A robot's wrist gear and its pinion turn in this part, which also hangs their motor frame inside the forearm. Heights count from two ledges, 22 mm either side of the arm's axis, in an oval opening 59.2 × 51.2 mm with screws at height 7 (35°, 90°, 145°). The gear axis is at x = −4.5 mm with a 20 × 32 × 7 mm bearing, the pinion axis at x = 14.875 mm with a 10 × 15 × 4 mm bearing starting at height 4, up to which the gears turn. Across their tips the gears measure 26.75 and 16.75 mm, and a 21.4 mm shoulder on the large one reaches up to its bearing's inner ring. A clamp ring with three screws, 19.3 mm from the gear axis, presses on the large bearing at height 16.1. Below, at x = −15.3 and 14, y = ±15.5, a bearing bridge with 6.2 mm sleeves has its top at −12, and the motor frame has 1.7 mm deep sockets at −32. Thrust toward the elbow reaches 600 N; 50 a year.

The gears' centre distance, 19.375 mm, has to be right, so both bearing seats belong in one piece. I print it in ABS, upside down with its legs up. Printed bores are not true enough for bearings, so the seats are finished on the mill, 0.04 mm under the bearings' size.

The large bearing rests on its outer ring only: a relief 28 mm wide frees the inner one. The remaining shoulder is about 170 mm², so 600 N gives 3.5 MPa. The ring stands 0.1 mm proud for the clamp ring to press on.

Four legs taper from 10 to 8.8 mm and end in a shoulder at −12 for the bridge. From there 6 mm spigots pass its sleeves and enter the frame's sockets by 1.5 mm. A screw up each spigot clamps bridge and frame together. The underside is hollowed 4 mm deep for the gears, inside a 3.8 mm rim that sits on the ledges. The forearm's screws enter the side.

The model, in build123d:

```python
"""Collar. Heights here count from the forearm's foot: the ledges lie at z = 263."""

import math
from build123d import *

PLAY = 0.3  # between printed faces that move
LEAD_IN = 0.4
PILOT = 2.3
PRESS = 0.04
ARM = [(22, 44.5, 41), (55, 45.5, 42), (88, 44.5, 41.5), (121, 41.5, 39.5), (154, 39, 36.5), (187, 38, 34.5), (220, 37, 33), (253, 35.8, 31.5), (286, 31.3, 27.8)]
ARM_FULL = 2.5
TAB_Z = 26.6
TAB_T = 2.5
SHAFT_OFF = 10.15
BOSS_Z = 39.6
SERVO_Y = -23.5
REAR_X, REAR_Z, FRONT_X, FRONT_Z = 15, 49.8, 20.6, 104.3
PULLEY_R = 11.5
ROLL_X = -4.5
ROLL_POSE = 40
MODULE = 1.25
PINION_TEETH = 11
GEAR_TEETH = 20
WRIST_SERVO_X, WRIST_SERVO_Z = ROLL_X + MODULE * (PINION_TEETH + GEAR_TEETH) / 2, 194.5
ROLL_BEARING, LOWER_BEARING, PINION_BEARING = (20, 32, 7), (15, 21, 4), (10, 15, 4)  # 6804, 6702 and 6700: bore, outside, width
PINION_Z = WRIST_SERVO_Z + 52  # where its teeth begin
LOWER_Z = PINION_Z + 0.5
BRIDGE_TOP = LOWER_Z + LOWER_BEARING[2]
HUB_SHOULDER = 21.4
COLLAR_Z = 263
FLOOR_Z = 267
COLLAR_TOP = 279
COLLAR_SIZE = (29.6, 25.6)
COLLAR_RIM = 4
NIP = 0.1
CAP_SCREW_R = 19.3
CAP_SCREWS = (60, 180, 300)
BEARING_TOP = COLLAR_TOP + NIP
BEARING_Z = BEARING_TOP - ROLL_BEARING[2]
COLLAR_SCREWS, COLLAR_SCREW_Z = (35, 90, 145), 270
CARRIER_Z = WRIST_SERVO_Z + TAB_Z + TAB_T
CARRIER_T = 7.4
LEGS = [(x, y) for x in (-15.3, 14) for y in (-15.5, 15.5)]
LEG_D = (8.8, 10)
LEG_SPIGOT = (6, 1.5)
BOLT_X, BOLT_Z, LEAN = -2.5, 313, 10
PALM_T = 18
CUP_AT, CUP_ANGLE, CUP_RANGE = (42, 13), 33, 10  # the diagonal hinge of ring and little finger
CUP_LUG = 9
CUP_KNUCKLE = 24
OVER_BOLT = 5.8
THUMB_AXIS, THUMB_TURN, THUMB_ROOT = (20, -20), 85, (-2, 20)
LINK_R = 6.5
MEAN_ARM, KNUCKLE_ARM, THUMB_ARM = 6.7, 7.7, 6.1  # of a closing tendon over a whole bend, in which it lifts off its ring: at a pin, a knuckle and the thumb's bolt
KNUCKLE_X = LINK_R - PALM_T / 2
LENGTHS = {"Inner": (41, 34, 29), "Outer": (39, 31, 28), "Thumb": (51, 37)}  # the two inner fingers are the long ones
FINGERS = {"index": ("Outer", -25.5, 106), "middle": ("Inner", -2.5, 108), "ring": ("Inner", 21, 105), "little": ("Outer", 44.5, 103)}
THUMB_PIN, THUMB_OPEN = (-54, 8), -79
RANGES = {"finger": (90, 95, 95), "thumb": (90, 80, 100)}
STROKES = {"thumb": (90, 53, 54), "index": (90, 79, 47), "middle": RANGES["finger"], "ring": RANGES["finger"], "little": RANGES["finger"]}
CUP_STROKES = {"ring": 3, "little": 5}
CLOSED = {"thumb": 1, "index": 0.715, "middle": 0.4, "ring": 0.21, "little": 0.08}


def rod(start, way, d, length, mode=Mode.ADD):
    add(Solid.make_cylinder(d / 2, length, Plane(start, z_dir=way)), mode=mode)


def bore(start, way, d, depth, mouth=0.0, far=0.0):
    """A hole from start along way, with a 45 degree lead-in or countersink at its mouth and at its far end."""
    r = d / 2
    near = [(r + mouth, 0), (r, mouth)] if mouth else [(r, 0)]
    end = [(r, depth - far), (r + far, depth)] if far else [(r, depth)]
    section = Face(Wire.make_polygon([(u, 0, w) for u, w in [(0, 0), *near, *end, (0, depth)]]))
    add(Plane(start, z_dir=way).location * Solid.revolve(section, 360, Axis.Z), mode=Mode.SUBTRACT)


def oval(z, x, y, full, seam=0):
    """A closed section between the x and y given; full is 2 for an ellipse, more for a squarer one. It is two curves that meet at the angle seam."""
    def at(degrees):
        c, s = polar(1, degrees)
        r = (abs(c) ** full + abs(s) ** full) ** (-1 / full)
        return Vector((x[0] + x[1] + (x[1] - x[0]) * r * c) / 2, (y[0] + y[1] + (y[1] - y[0]) * r * s) / 2, z)
    halves = [[start + 15 * k for k in range(13)] for start in (seam, seam + 180)]
    return Wire([Edge.make_spline([at(a) for a in half], [(at(a + 0.15) - at(a - 0.15)) * 50 for a in (half[0], half[-1])], parameters=list(range(13)), scale=False) for half in halves])


def point(frame, x=0.0, y=0.0, z=0.0):
    return (frame * Pos(x, y, z)).position


def heading(frame, x=0.0, y=0.0, z=1.0):
    return (point(frame, x, y, z) - frame.position).normalized()


def polar(r, degrees):
    return r * math.cos(math.radians(degrees)), r * math.sin(math.radians(degrees))


def arm_size(z):
    k = min(int((z - ARM[0][0]) // (ARM[1][0] - ARM[0][0])), len(ARM) - 2)
    t = (z - ARM[k][0]) / (ARM[k + 1][0] - ARM[k][0])
    return [u + (v - u) * t for u, v in zip(ARM[k][1:], ARM[k + 1][1:])]


def arm_oval(z, size, depth=0.0, seam=45):
    return oval(z, (depth - size[0], size[0] - depth), (depth - size[1], size[1] - depth), ARM_FULL, seam)


def oval_radius(size, degrees):
    c, s = polar(1, degrees)
    return (abs(c / size[0]) ** ARM_FULL + abs(s / size[1]) ** ARM_FULL) ** (-1 / ARM_FULL)


def collar_screws():
    """Seat and outward direction of each screw that holds the collar."""
    return [(Vector(*polar(oval_radius(arm_size(COLLAR_SCREW_Z), a) - 0.4, a), COLLAR_SCREW_Z), Vector(*polar(1, a))) for a in COLLAR_SCREWS]


def servo_frame(x, row, toward):
    """A finger servo on the bed, its shaft end toward the wrist (1) or the elbow (-1)."""
    return Plane((x, SERVO_Y, row + toward * SHAFT_OFF), x_dir=(0, 0, toward), z_dir=(0, 1, 0)).location


BAY = {"little": (-REAR_X, REAR_Z, -1), "ring": (-FRONT_X, FRONT_Z, -1), "middle": (0, FRONT_Z, 1), "index": (FRONT_X, FRONT_Z, -1), "thumb": (REAR_X, REAR_Z, -1)}
SERVOS = {digit: servo_frame(*place) for digit, place in BAY.items()}
UP = (0, 0, 1)
DOWN = (0, 0, -1)
ROLL = Pos(ROLL_X, 0, 0) * Rot(0, 0, ROLL_POSE)
ON_FORK = Pos(BOLT_X, 0, BOLT_Z) * Rot(0, -LEAN, 0)
HAND = ROLL * ON_FORK
CAP_HOLES = [Vector(ROLL_X, 0) + Vector(polar(CAP_SCREW_R, a)) for a in CAP_SCREWS]


def make_collar():
    """It holds the upper bearings of gear and pinion, and so their centres; bearing bridge and servo hang from its four legs."""
    tips = CARRIER_Z + CARRIER_T - LEG_SPIGOT[1]
    with BuildPart() as collar:
        add(Solid.make_loft([arm_oval(z, COLLAR_SIZE, depth) for z, depth in ((COLLAR_Z, 0.7), (COLLAR_Z + 0.5, 0.2), (COLLAR_TOP - 2, 0.2), (COLLAR_TOP, 1.5))], ruled=True))
        with BuildSketch(Plane.XY.offset(COLLAR_Z)) as room:  # for the gears
            add(Face(arm_oval(0, COLLAR_SIZE, COLLAR_RIM)))
            with Locations(*LEGS):
                Circle(LEG_D[1] / 2, mode=Mode.SUBTRACT)
            fillet(room.vertices(), 1.5)
        extrude(amount=FLOOR_Z - COLLAR_Z, dir=UP, mode=Mode.SUBTRACT)
        for x, y in LEGS:  # each has a shoulder for the bridge, and ends as a spigot in the motor frame
            add(Solid.make_cone(LEG_D[0] / 2, LEG_D[1] / 2, COLLAR_Z - BRIDGE_TOP, Plane((x, y, BRIDGE_TOP))))
            rod((x, y, tips + 0.3), UP, LEG_SPIGOT[0], BRIDGE_TOP - tips)
            add(Solid.make_cone(LEG_SPIGOT[0] / 2 - 0.3, LEG_SPIGOT[0] / 2, 0.3, Plane((x, y, tips))))
            bore((x, y, tips), UP, PILOT, 9)
        bore((ROLL_X, 0, COLLAR_TOP), DOWN, ROLL_BEARING[1] - PRESS, COLLAR_TOP - BEARING_Z, LEAD_IN)
        rod((ROLL_X, 0, BEARING_Z), DOWN, ROLL_BEARING[1] - 4, 0.5, Mode.SUBTRACT)
        bore((ROLL_X, 0, FLOOR_Z), UP, HUB_SHOULDER + 0.5, BEARING_Z - FLOOR_Z)
        bore((WRIST_SERVO_X, 0, FLOOR_Z), UP, PINION_BEARING[1] - PRESS, PINION_BEARING[2], 0.3)
        rod((WRIST_SERVO_X, 0, FLOOR_Z), UP, PINION_BEARING[1] - 2, BEARING_Z - FLOOR_Z + 0.6, Mode.SUBTRACT)
        for at in CAP_HOLES:
            bore((at.X, at.Y, COLLAR_TOP), DOWN, PILOT, 9, 0.3)
        for seat, out in collar_screws():
            bore(seat, -out, PILOT, 12.8)
    return collar.part


CUP = Pos(0, *CUP_AT) * Rot(CUP_ANGLE, 0, 0)  # z along the diagonal bolt from under its head, y toward the segments
CUP_START = {"little": CUP_LUG + PLAY, "ring": CUP_LUG + CUP_KNUCKLE + 2 * PLAY}
KNUCKLES = {finger: Pos(KNUCKLE_X, y, z) for finger, (_, y, z) in FINGERS.items()}
THUMB = Pos(*THUMB_AXIS, 0) * Rot(0, 0, 90 + THUMB_TURN)  # the thumb stands out along -x
THUMB_KNUCKLE = Pos(THUMB_PIN[0], 0, THUMB_PIN[1]) * Rot(0, THUMB_OPEN, 0)
THUMB_TENDON_Z = sum(THUMB_ROOT) / 2


def kind(digit):
    return "thumb" if digit == "thumb" else "finger"


def bends(digit):
    return [CLOSED[digit] * stroke for stroke in STROKES[digit]]


def cupped(finger):
    """The frame of a finger's part of the palm."""
    return HAND * CUP * Rot(0, 0, -CLOSED[finger] * CUP_STROKES[finger]) * CUP.inverse() if finger in CUP_START else HAND


def chain(digit):
    """For each hinge of a digit that has a pin: the frame of its tongue, and that of the link on it."""
    if digit == "thumb":
        frame, lengths, angles = HAND * THUMB * THUMB_KNUCKLE, LENGTHS["Thumb"], bends(digit)[1:]
    else:
        frame, lengths, angles = cupped(digit) * KNUCKLES[digit], LENGTHS[FINGERS[digit][0]], bends(digit)
    out = []
    for length, angle in zip(lengths, angles):
        out.append((frame, frame * Rot(0, angle, 0)))
        frame = out[-1][1] * Pos(0, 0, length)
    return out


CHAINS = {digit: chain(digit) for digit in CLOSED}
PARTS = {digit: ("first", "tip") if digit == "thumb" else ("first", "second", "tip") for digit in CLOSED}
CLOSING_SIDE = {digit: 1 if x > 0 else -1 for digit, (x, _, _) in BAY.items()}  # the side of its pulley at which a closing tendon leaves


def pulley_travel(digit, angles=None):
    """Degrees of the servo for a digit's whole stroke, or for those angles: the tendon that each hinge takes, over the pulley's radius."""
    arms = (THUMB_ARM if digit == "thumb" else KNUCKLE_ARM, MEAN_ARM, MEAN_ARM)
    return (sum(a * r for a, r in zip(angles or STROKES[digit], arms)) + CUP_STROKES.get(digit, 0) * OVER_BOLT) / PULLEY_R


def xyz(v):
    return [round(c, 4) for c in Vector(v)]


joints, couples = [], []


def hinge(name, on, moves, at, axis, span=None):
    joints.append({"name": name, "type": "hinge", "on": on, "moves": moves, "at": xyz(at), "axis": xyz(axis), **({"range": [round(a, 2) for a in span]} if span else {})})


couples.append({"follows": "pinion", "drive": "wrist", "ratio": -GEAR_TEETH / PINION_TEETH, "between": ["Pinion-1", "Wrist gear-1"]})
for digit in BAY:
    travel, closed, on = pulley_travel(digit), CLOSED[digit], "hand"
    hinge(digit, "forearm", digit + " pulley", point(SERVOS[digit], z=BOSS_Z), (0, CLOSING_SIDE[digit], 0), (-closed * travel, (1 - closed) * travel))
    hinges = [(f"{digit} {part}", frame.position, heading(frame, 0, 1, 0)) for part, (frame, _) in zip(PARTS[digit], CHAINS[digit])]
    spans = list(zip(RANGES[kind(digit)], STROKES[digit]))
    if digit == "thumb":
        hinges.insert(0, ("thumb base", point(HAND * THUMB, z=THUMB_TENDON_Z), heading(HAND)))
    if digit in CUP_START:
        hinges.insert(0, (f"{digit} palm", point(HAND * CUP, z=CUP_START[digit] + CUP_KNUCKLE / 2), -heading(HAND * CUP)))
        spans.insert(0, (CUP_RANGE, CUP_STROKES[digit]))
    for (body, at, axis), (span, stroke) in zip(hinges, spans):
        hinge(body + " hinge", on, body, at, axis, (-closed * stroke, span - closed * stroke))
        couples.append({"follows": body + " hinge", "drive": digit, "ratio": round(stroke / travel, 5), "cable": True})
        on = body

result = make_collar()
```
